A gait trainer's hip carriage is held up by two springs that push against this shelf, which slides on two upright 16 mm rods; five are needed a year. Taking the lift screw's upright axis as datum, the rods stand 75 mm to each side, their stops leave 230 mm for a stroke of 200, and each runs in a 16 × 18 × 25 mm bush; the carriage plate's rear face lies 70 mm in front, with 9 mm holes for M8 screws at ±42 and ±105 mm in one row at the shelf's mid-height. At the bottom of the stroke the screw's end, with a 35 mm washer, passes up through the shelf, a fixed panel stands 60 mm behind the axis, cables hang from 135 mm out on each side, and the worst upward load is 2.2 kN.

The stops leave 230 mm for a 200 mm stroke, so the shelf is 30 mm thick. That also gives the 25 mm bushes their full length.

It works as a bracket: 2.2 kN acts 70 mm from the carriage plate, a moment of 154 N·m. Four M8 screws at mid-thickness resist it over 15 mm, at about 2.6 kN each, well within an M8's preload. Their threads run 20 mm deep.

Aluminium 6061-T6 plate is light to carry on the springs and mills quickly in two set-ups. The screw holes in the front edge are drilled in a jig.

A 36.5 mm hole lets the 35 mm washer through. The rod holes are 18 mm for pressed-in bushes, with a small lead-in. At 240 × 105 mm the shelf stays clear of cables and rear panel. Its back corners are rounded to 30 mm.

The part in build123d (millimetres):

```python
"""Carriage shelf."""

import math
from build123d import *

X, Y, Z = Vector(1, 0, 0), Vector(0, 1, 0), Vector(0, 0, 1)
CUT = Mode.SUBTRACT
PITCH = {3: 0.5, 4: 0.7, 5: 0.8, 6: 1, 8: 1.25, 10: 1.5, 12: 1.75}
TAP_DRILL = {3: 2.5, 4: 3.3, 5: 4.2, 6: 5, 8: 6.8, 10: 8.5, 12: 10.2}
LEAD_IN = 0.5
BLOCK_H = 30
UPRIGHT_Y = (640, 740)
DRIVE_BLOCK = 80
SHORT_SCREW = dict(d=20, lead=5, length=290, body=36, flange=58, thick=10, flats=44, circle=47, nut=51, bolts=(0, 45, 135, 180, 225, 315))  # DIN 69051 form B
LIFT_Y, SLIDE_T = UPRIGHT_Y[0] + DRIVE_BLOCK / 2, 12
SLIDE_Y = (UPRIGHT_Y[0] - BLOCK_H - SLIDE_T, UPRIGHT_Y[0] - BLOCK_H)
SHELF = (240, 105, 30)
SHELF_BOLTS = (-105, -42, 42, 105)
FLOAT_ROD_X = 75
FLOAT_ROD_D = 16


def span(size, middle=0):
    return middle - size / 2, middle + size / 2


def facing(point, z, x=None):
    """A place at point with its z axis along z."""
    z = Vector(z)
    x = Vector(x) if x is not None else Y if abs(z.X) > 0.9 else X
    return Location(Plane(point, x_dir=x - z * (x.dot(z) / z.dot(z)), z_dir=z))


def outline(points):
    """Sketch: a polygon through (u, v) or (u, v, corner radius)."""
    ends, edges = [], []
    for k, p in enumerate(points):
        here = Vector(p[:2])
        if len(p) < 3 or not p[2]:
            ends.append((here, None, here))
            continue
        a, b = ((Vector(q[:2]) - here).normalized() for q in (points[k - 1], points[(k + 1) % len(points)]))
        half = math.acos(a.dot(b)) / 2
        reach = p[2] / math.tan(half)
        ends.append((here + a * reach, here + (a + b).normalized() * (p[2] / math.sin(half) - p[2]), here + b * reach))
    for (start, middle, end), (after, _, _) in zip(ends, ends[1:] + ends[:1]):
        if middle is not None:
            edges.append(Edge.make_three_point_arc(start, middle, end))
        if (after - end).length > 1e-6:
            edges.append(Edge.make_line(end, after))
    return Face(Wire(edges))


def pad(sketch, axis, limits, mode=Mode.ADD):
    """Extrudes a sketch between two limits along x (sketch in y, z), y (in x, z) or z (in x, y)."""
    plane, way = {"x": (Plane.YZ, X), "y": (Plane.XZ, Y), "z": (Plane.XY, Z)}[axis]
    low, high = sorted(limits)
    extrude(sketch.moved(Location(way * low) * plane.location), amount=high - low, dir=way, mode=mode)


def rounds(points, way, d, length, mode=Mode.ADD):
    with Locations(*[facing(p, way) for p in points]):
        Cylinder(d / 2, length, align=(Align.CENTER, Align.CENTER, Align.MIN), mode=mode)


def disc(d, limits, mode=Mode.ADD):
    rounds([(0, 0, min(limits))], Z, d, abs(limits[1] - limits[0]), mode)


def holes(points, way, d, depth):
    rounds(points, way, d, depth, CUT)


def tapped(points, way, m, depth):
    """Blind threads, drilled three pitches deeper."""
    holes(points, way, m, depth)
    holes(points, way, TAP_DRILL[m], depth + 3 * PITCH[m])


def lead_in(points, way, d, size=LEAD_IN):
    with Locations(*[facing(p, way) for p in points]):
        Cone(d / 2 + size, d / 2, size, align=(Align.CENTER, Align.CENTER, Align.MIN), mode=CUT)


def shelf_body():
    """Its origin lies on the lift screw's axis."""
    (w, d, t), front = SHELF, SLIDE_Y[1] - LIFT_Y
    pad(outline([(-w / 2, front), (w / 2, front), (w / 2, front + d, 30), (-w / 2, front + d, 30)]), "z", span(t))
    tapped([(x, front, 0) for x in SHELF_BOLTS], Y, 8, 20)
    disc(SHORT_SCREW["body"] + 0.5, span(t), CUT)


t = SHELF[2]
rods = [(x, 0, t / 2) for x in span(2 * FLOAT_ROD_X)]
with BuildPart() as shelf:
    shelf_body()
    holes(rods, -Z, FLOAT_ROD_D + 2, t)
    lead_in(rods, -Z, FLOAT_ROD_D + 2)

result = shelf.part
```
